A 480 g battery pack, 50 x 140 mm and 45 high, has to stay put on the floor of a robot that is tipped, carried and knocked about, yet lift straight up for replacement; the cradle for it is needed 100 times a year. Taking the pack's centre as datum, the floor has holes for 3 mm rivets at ±13 across the pack and ±52 along it, two 10 mm thick foam pads lie under the pack, and two 20 mm wide hook-and-loop straps pass beneath it at ±22 along its length and close on top. A ribbon 15 mm wide and 0.5 mm thick is stuck round the pack's middle, with a finger loop on top. A tray of 1.5 mm sheet, 55 mm above the floor, has a 59 x 144 mm opening over the pack, and the load is three times the pack's weight, about 14 N, in any direction.

A shallow tray of 1.5 mm 5052, laser-cut and bent, does this without tooling. It stays bare, as it sits inside the body.

The walls leave 1 mm beside the pack and 0.5 mm at its ends. They stand 24 mm high from the underside. With the pack 11.5 mm up on sheet and foam, they hold its lowest 12.5 mm. Its top, at 56.5 mm, is flush with the top of the tray above, and the opening leaves only 4.5 mm beside it and 2 mm at its ends. Fingers can't grip it there, so it is lifted by its ribbon, which takes 0.5 of the 1 mm on either side.

Each strap passes through a 24 x 3 mm slot in both long walls. The slots' upper edges are at 10.5 mm, just below the pack, so the straps run under it between the pads and stay in the cradle when the pack is out. They take the upward load, and the walls take the 14 N sideways.

The corners are left open, so no bend runs into another. The short ends are bent first, then the long walls between them.

CAD program (CadQuery, mm):

```python
"""Battery cradle."""

import cadquery as cq
import math

SIDES = (-1, 1)
SKIN = 1.5
RIVET_HOLE = 3.1
BATTERY = (50, 140, 45)
PAD_Y = 52
STRAP_Y = 22
STRAP_WIDTH = 20
BATTERY_RIVETS = [(x, side * PAD_Y) for x in (-13, 13) for side in SIDES]


def bend(body, out, half, angle, t, relief):
    """Turns the sharp bottom edge at distance out, on the side at angle, into a bend of inside radius t, with a relief at either end."""
    x, z, over, back = out - 2 * t, 2 * t, 0.2 * t, t / 2
    slot = [(x, z), (x - back, z), (x - back, -over), (out + over, -over), (out + over, z + back), (x, z + back)]
    reliefs = (
        cq.Workplane("XZ")
        .workplane(offset=half)
        .polyline(slot)
        .close()
        .extrude(relief)
        .mirror("XZ", union=True)
    )
    corner = (
        cq.Workplane("XZ")
        .polyline([(x, z), (x, -over), (out + over, -over), (out + over, z)])
        .close()
        .extrude(half, both=True)
    )
    s = math.sqrt(0.5)
    roll = (
        cq.Workplane("XZ")
        .moveTo(x, 0)
        .threePointArc((x + 2 * t * s, z - 2 * t * s), (out, z))
        .lineTo(out - t, z)
        .threePointArc((x + t * s, z - t * s), (x, t))
        .close()
        .extrude(half, both=True)
    )
    reliefs, corner, roll = (tool.rotate((0, 0, 0), (0, 0, 1), angle) for tool in (reliefs, corner, roll))
    return body.cut(reliefs).cut(corner).union(roll)


CRADLE_HALF = (BATTERY[0] / 2 + 1 + SKIN, BATTERY[1] / 2 + 0.5 + SKIN)
STRAP_Z = 9
STRAP_SLOT = 3
CRADLE_HEIGHT = 24

(a, b), height = CRADLE_HALF, CRADLE_HEIGHT
cradle = cq.Workplane("XY").box(2 * a, 2 * b, SKIN, centered=(True, True, False))
for side in SIDES:
    cradle = cradle.union(
        cq.Workplane("XY", origin=(side * (a - SKIN / 2), 0, 0))
        .box(SKIN, 2 * (b - 3.5), height, centered=(True, True, False))
    )
    cradle = cradle.union(
        cq.Workplane("XY", origin=(0, side * (b - SKIN / 2), 0))
        .box(2 * (a - 3.5), SKIN, height, centered=(True, True, False))
    )
for side in SIDES:
    cradle = bend(cradle, a, b - 3.5, 0 if side > 0 else 180, SKIN, 3.5)
    cradle = bend(cradle, b, a - 3.5, side * 90, SKIN, 3.5)

strap_slots = (
    cq.Workplane("YZ")
    .pushPoints([(side * STRAP_Y, STRAP_Z) for side in SIDES])
    .slot2D(STRAP_WIDTH + 4, STRAP_SLOT)
    .extrude(a, both=True)
)
rivet_holes = cq.Workplane("XY").pushPoints(BATTERY_RIVETS).circle(RIVET_HOLE / 2).extrude(SKIN)

result = cradle.cut(strap_slots).cut(rivet_holes)
```
